Design the rubber of a wiper that keeps light dust out of a greased guide carriage. It slides along a steel rail at up to 1.5 m/s, from minus 15 to 80 °C, and may add no more than 7 N of drag.

Dimensions are from the rail's centre line and foot:

- **Rail:** 20 mm wide, 18 high, ridges from 12 mm up, waist 13 wide from 8.5 to 10.5 mm up. Slopes of 45 degrees lead from the waist up to the ridges, and down to the full width at 5 mm up. Grooves of 2.06 mm radius at the ridge corners, 2 mm deep at 45 degrees.
- **Backing plate, to be bonded in:** steel, 0.76 mm thick, 41.8 mm wide, 6.1 to 29.1 mm up, its opening 2 mm off the rail. It lies flat on the carriage's end cap.
- **Screws:** M2, with heads 4 mm wide and 1.6 high, at 11 mm to each side, 25 mm up. They must clamp on steel.
- **Grease nipple:** M6, at the centre, 25 mm up.

Annual quantity is 400,000.

Nitrile rubber withstands grease and this temperature range. The plate is first coated with a bonding agent for nitrile rubber. The rubber is then pressed and cured directly on it, which makes the bond in the same step.

The lip follows the rail's full contour, grooves included. It starts 0.5 mm clear of the rail at the cap side and leans in to overlap it by 0.2 mm at the outer edge, so it pushes dust ahead of it. Its tip ends in a 0.5 mm flat, which moulds more reliably than a sharp edge. A V-groove behind the lip lets it flex, to keep drag low; the 7 N limit still needs a test.

The lip stands 2.36 mm from the cap, level with the screw heads, so it adds no length. Elsewhere the rubber is 0.94 mm thick over the plate.

Dished openings, 4.8 mm at the bottom, bare the steel under the screw heads. A U-shaped recess 8.8 mm wide, open at the top, leaves room round the nipple.

CAD program (build123d, mm):

```python
"""End seal. Rubber on the plate. The lip leans outward from a V-groove and bites on the rail."""

from math import radians, sin, tan
from build123d import *

RAIL_W, RAIL_H, RIDGE_Y = 20, 18, 12  # a ridge on each side, from RIDGE_Y to the top
WAIST_W, WAIST_Y, RAIL_GROOVE = 13, 8.5, 2  # the grooves lie this deep under the ridges' corners
BALL_D = 3.969  # the carriage's balls, whose size sets the radius of the rail's grooves
RACE_R = 0.52 * BALL_D
HEIGHT = 30
SKIRT_Y = 6.1
EDGE = 0.3
HEAD_H = 1.6
SCREW_CLEAR = 2.4
END_SCREW_X, PORT_Y = 11, HEIGHT - 5
SEAL_W, SEAL_TOP, SEAL_T, SEAL_CORNER = 41.8, 29.1, 1.7, 1.8
PLATE_T, PLATE_GAP = 0.76, 2
LIP_H, LIP_TIP, LIP_BITE = PLATE_T + HEAD_H, 0.5, 0.2
LIP_ROOT, BEVEL_IN, BEVEL_OUT, BEVEL_R = 0.5, 1, 2.2, 2.5  # from the rail
DISH_D, DISH_RIM, RECESS_W, PORT_CLEAR = 4.8, 6, 8.8, 6.6


def both_sides(half):
    """Points of the +x side, followed by their mirror images in reverse order."""
    return [*half, *[(-x, y) for x, y in reversed(half)]]


END_SCREWS = [(x, PORT_Y) for x in (END_SCREW_X, -END_SCREW_X)]


def rail_section(gap, grooves=True):
    """The rail's outline, grown by gap; without grooves, flats stand across them."""
    mitre, slant = gap * tan(radians(22.5)), gap * sin(radians(45))
    flank, waist = RAIL_W / 2 + gap, WAIST_W / 2 + gap
    mouth = RACE_R - (RACE_R - RAIL_GROOVE) * sin(radians(45))  # of a groove, from the ridge's corner
    edge, neck = mouth - (slant if grooves else mitre), RAIL_W / 2 - mouth
    half = [(RAIL_W / 2 - edge, RAIL_H + gap), (flank, RAIL_H - edge), (flank, RIDGE_Y + edge), (neck + slant, RIDGE_Y - slant),
            (waist, RIDGE_Y - neck + WAIST_W / 2 - mitre), (waist, WAIST_Y + mitre),
            (flank, WAIST_Y - (RAIL_W - WAIST_W) / 2 + mitre), (flank, 0)]
    points = both_sides(half)
    arcs = (0, 2, len(points) - 4, len(points) - 2) if grooves else ()
    with BuildSketch() as rail:
        with BuildLine():
            for k, ends in enumerate(zip(points, points[1:] + points[:1])):
                if k in arcs:
                    SagittaArc(*ends, mouth * sin(radians(45)) - RAIL_GROOVE)
                else:
                    Line(*ends)
        make_face()
    return rail.face()


def block_outline(width, top, corner):
    """The outline that the rubber and its plate share: a rectangle from SKIRT_Y up, with cut corners."""
    with BuildSketch() as outline:
        with Locations((0, SKIRT_Y)):
            Rectangle(width, top - SKIRT_Y, align=(Align.CENTER, Align.MIN))
        chamfer(outline.vertices(), corner)
    return outline.sketch


def make_seal_plate():
    with BuildPart() as plate:
        with BuildSketch():
            add(block_outline(SEAL_W, SEAL_TOP, SEAL_CORNER))
            add(rail_section(PLATE_GAP, grooves=False), mode=Mode.SUBTRACT)
            with Locations(*END_SCREWS):
                Circle(SCREW_CLEAR / 2, mode=Mode.SUBTRACT)
            with Locations((0, PORT_Y)):
                Circle(PORT_CLEAR / 2, mode=Mode.SUBTRACT)
        extrude(amount=PLATE_T)
    return plate.part


def rail_cone(*levels):
    """A ruled solid through the rail's outline at levels of (z, gap)."""
    return Solid.make_loft([(Pos(0, 0, z) * rail_section(gap)).outer_wire() for z, gap in levels], ruled=True)


def lip_opening():
    return rail_cone((0, LIP_ROOT), (LIP_H, -LIP_BITE))


outline = block_outline(SEAL_W, SEAL_TOP, SEAL_CORNER)
with BuildPart() as seal:
    extrude(outline, SEAL_T)
    chamfer(seal.edges().group_by(Axis.Z)[-1], EDGE)
    for z, gap in ((PLATE_T, BEVEL_IN), (SEAL_T, BEVEL_OUT)):
        with BuildSketch(Plane.XY.offset(z)) as bevel:
            add(rail_section(gap, grooves=False))
            fillet(bevel.vertices().filter_by_position(Axis.Y, RIDGE_Y, HEIGHT), BEVEL_R)
    loft(ruled=True, mode=Mode.SUBTRACT)
    add(rail_cone((0, PLATE_GAP), (LIP_H, LIP_TIP - LIP_BITE)))
    add(lip_opening(), mode=Mode.SUBTRACT)
    extrude(outline, LIP_H, mode=Mode.INTERSECT)
    with Locations(*[(x, y, PLATE_T) for x, y in END_SCREWS]):
        Cone(DISH_D / 2, DISH_RIM / 2, SEAL_T - PLATE_T, align=(Align.CENTER, Align.CENTER, Align.MIN), mode=Mode.SUBTRACT)
    with BuildSketch():
        with Locations(*END_SCREWS):
            Circle(DISH_D / 2)
        with Locations((0, PORT_Y + RECESS_W / 2)):
            SlotCenterToCenter(RECESS_W, RECESS_W, rotation=90)
    extrude(amount=SEAL_T, mode=Mode.SUBTRACT)
    add(make_seal_plate(), mode=Mode.SUBTRACT)

result = seal.part
```
